In a robot's lifting column this part carries the push of a screw's nut up to the head. With its lower end as datum, the nut enters with an M18×1 thread 19 mm long under a 22 mm flange; a 10 mm screw with a 16.7 mm bush on its tip runs inside. From above, the head's 16.7 mm plug slides within, and the head stands on a 4 mm cross pin at 320.5 mm; its underside must land on the top end at 327.5 mm. A cable sleeve of 23 mm bore surrounds it, and a ring magnet of 22.1 mm bore slips over the top. It sees 107 N along its axis at most and 0.11 N m of twist, indoors; 100 a year.

The screw's bush and the head's plug both run inside at 16.7 mm, and the sleeve outside leaves 23 mm. Drawn aluminium tube of 22 × 2.5 mm fits between: its 17 mm bore gives both 0.3 mm of play, and 0.5 mm stays free all round outside.

It is sawn to 327.5 mm, so the top end itself is the stop for the head. The lower end is threaded M18×1 for 21 mm, which takes the whole nut with two turns to spare and still leaves 2 mm of wall outside the thread. The nut's flange seats on the end face.

One 4 mm hole runs straight across, 7 mm below the top, for the pin. At 107 N the pin presses on the walls with 107 / (2 × 4 × 2.5) = 5.4 MPa, so plain tube is enough and no sleeve or boss is added.

The model, in FreeCAD:

```python
"""Push tube."""

import FreeCAD as App
import Part
from FreeCAD import Vector

WALL = 2.5
NUT_Z = 182
NUT_L = 22
NUT_FLANGE = 3
NUT_THREAD = (18, 1)
PUSH_D = 22
PUSH_WALL = 2.5
PIN_D = 4
PIN_DROP = 7
GIVE = 20
HEAD_Z = 548
HEAD_PLATE_Z = HEAD_Z + WALL
FLANGE_L = 18

PUSH_Z = NUT_Z + NUT_FLANGE
PUSH_L = HEAD_PLATE_Z - FLANGE_L - GIVE - PUSH_Z
PUSH_THREAD = NUT_L - NUT_FLANGE + 2 * NUT_THREAD[1]

push = Part.makeCylinder(PUSH_D / 2, PUSH_L)
push = push.cut(Part.makeCylinder(PUSH_D / 2 - PUSH_WALL, PUSH_L))
push = push.cut(Part.makeCylinder(NUT_THREAD[0] / 2, PUSH_THREAD))
push = push.cut(Part.makeCylinder(PIN_D / 2, 2 * PUSH_D, Vector(0, -PUSH_D, PUSH_L - PIN_DROP), Vector(0, 1, 0)))

result = push
Part.show(result)
```
